- Keeps dust and splashes (IP54) out of a robot joint, between its metal housing and a plastic cover.
- Datum: the joint's axis. The parting plane is tilted 22.5° from square to it.
- Seen along the axis, the housing's rim runs from radius 54.3 to 58 mm and the cover's foot from 55.9 to 58.9 mm.
- Posts inside the housing stop the cover, which leaves 1.35 mm along the axis, or 1.25 mm square to the two faces.
- Only four small screws hold the cover, and it is moulded, so its foot is not perfectly flat.
- It is opened for repairs.
- 9,000 a year.

A moulded cover on four screws can neither press hard nor lie quite flat, so the seal must yield under little force. Closed-cell foam does that and takes up no water. A solid rubber ring of this length would push the cover up between its screws.

The sheet is 2 mm thick. In the 1.25 mm gap it is squeezed by three eighths, which leaves travel for an uneven foot.

A round rim cut at 22.5° is an ellipse, so the gasket is one too: 126.2 × 116.6 mm outside and 119.5 × 110.4 mm inside. Seen along the axis it covers radius 55.2 to 58.3 mm, over most of both faces. The band is just over 3 mm wide.

A flat shape in thin foam is die cut in one stroke, and a worn gasket is cheap to replace when the cover comes off.

The part in build123d (millimetres):

```python
"""Large gasket, drawn flat and unsqueezed: z = 0 lies on the housing's rim, and the cover is toward +z.
The joint's axis passes through the origin, leaning 22.5 degrees from z toward +x."""

import math
from build123d import *

GASKET = 2
STAR = 1.5
PIN_HEAD_T = 2.3
BOARD = 1.6
DISC = 0.8
ENCODER_GAP = 0.5


class Joint:
    """Origin: where the port's axis (+x) crosses the joint's. The output looks to -z, the cap to +z. Heights follow from the stack."""

    def __init_subclass__(s):
        s.skirt = s.gap - s.low
        s.floor = s.web_z + s.web
        s.gear_thread = s.web + 3
        s.stack_z = s.web_z + s.coil + 1.5
        s.roof = s.stack_z + s.stack + s.coil + 1.5
        s.deck = s.roof + 3.5
        s.boss_z = s.roof + s.rear[2] + 1.3
        s.front_z = s.spline_z - 1 - s.front[2]
        s.clip_z = s.boss_z + 0.5
        s.star_z = s.clip_z + s.clip + s.washer
        s.wave_z = s.star_z + STAR + s.washer
        s.clip2_z = s.wave_z + s.wave
        s.shaft_top = s.clip2_z + s.clip + 3
        s.shaft_end, s.disc_bore = s.shaft_top - DISC, s.rear[0] - 0.1
        s.ring_z, s.ring_bore = s.shaft_top + ENCODER_GAP, s.tube_d - 1
        s.pin_z = s.star_z - 0.5 - PIN_HEAD_T
        s.solenoid_z = s.star_z + 3.5
        s.board_z = s.shaft_top + 4
        s.cap_seat = s.board_z + BOARD + s.standoff
        s.tie_x, s.tie_z = s.sleeve + 2.5, s.deck - 5.5


class Large(Joint):
    """Base, shoulder and elbow."""
    name, flanged = "Large", False
    r, neck, inside = 58, 57, 54.5  # radii of the barrel, the port and the room under the cap
    low, port, gap, pale = 66.35, 69.5, 9.2, 3.2  # to the neighbour's shoulder, to the port's own; the seam, and its pale share
    rim, slant = 38, 22.5  # plane on which the cap sits
    top, taper, round_tall, round_short = 69, 4, 14, 2.5  # cap
    lip_d, lip_len, spigot, play = 109, 11.5, 103, 0.09  # the port's lip over the next output flange
    port_floor = 25
    m, seam_n, seam_screw = 4, 10, 10
    gear_d, gear_pcd, gear_n, gear_screw = 110, 102, 12, 35  # strain wave reducer of size 25
    spline_d, spline_pcd, spline_n, spline_screw, race_d, hat_d = 85, 77, 16, 16, 89, 62
    spline_z, race_z, hat_z = -54, -43, -20
    web_z, web = -17, 7  # the wall that the reducer is screwed to
    motor_d, stack, coil, air_d, rotor_bore, sleeve = 80, 20, 5, 54, 42, 43.5
    front, rear, seal = (30, 42, 7), (35, 44, 5), (35, 45, 5)  # bearings 6806 and 6707, lip seal
    bore, cam_d, cam_flats, brake_flats = 25, 33, 31, 32.6  # motor shaft
    tube_d, tube_bore, hub_d, hub_z = 22, 19, 32, -72  # cable tube
    clip, groove, clip_w, washer, washer_d, wave = 1.5, 33, 3.9, 1.5, 45, 1.4  # brake stack
    star_r, lug_r, lug_root, pin_r, brake_angle = 22, 25, 7, 46, 90
    # The brake's wave spring: thickness and waves, force, free height. Bronze on phosphated steel under a film of MoS2 paste has a friction of 0.12,
    # so the star slips at 1.44 N m, 145 at the joint.
    clutch, clutch_newtons, clutch_free = (0.6, 4), 300, 2.1
    disc_d, ring_d = 54, 34  # encoders
    post_r, posts = 47, (45, 135, -135, -45)  # the cap's screws
    board_r, eye, standoff, bus_d = 51, 16, 20, 4.2
    rated, peak = 108, 150
    peak_amps = 15.6  # at 0.136 N m an ampere, through a gear that passes on 70%


CUT = Mode.SUBTRACT


def cos(angle):
    return math.cos(math.radians(angle))


def gasket_ovals(s):
    return [(r / cos(s.slant), r) for r in (s.r + 0.3, s.r - 2.8)]


s = Large

outer, inner = gasket_ovals(s)
with BuildPart() as piece:
    with BuildSketch():
        Ellipse(*outer)
        Ellipse(*inner, mode=CUT)
    extrude(amount=GASKET)

result = piece.part
```
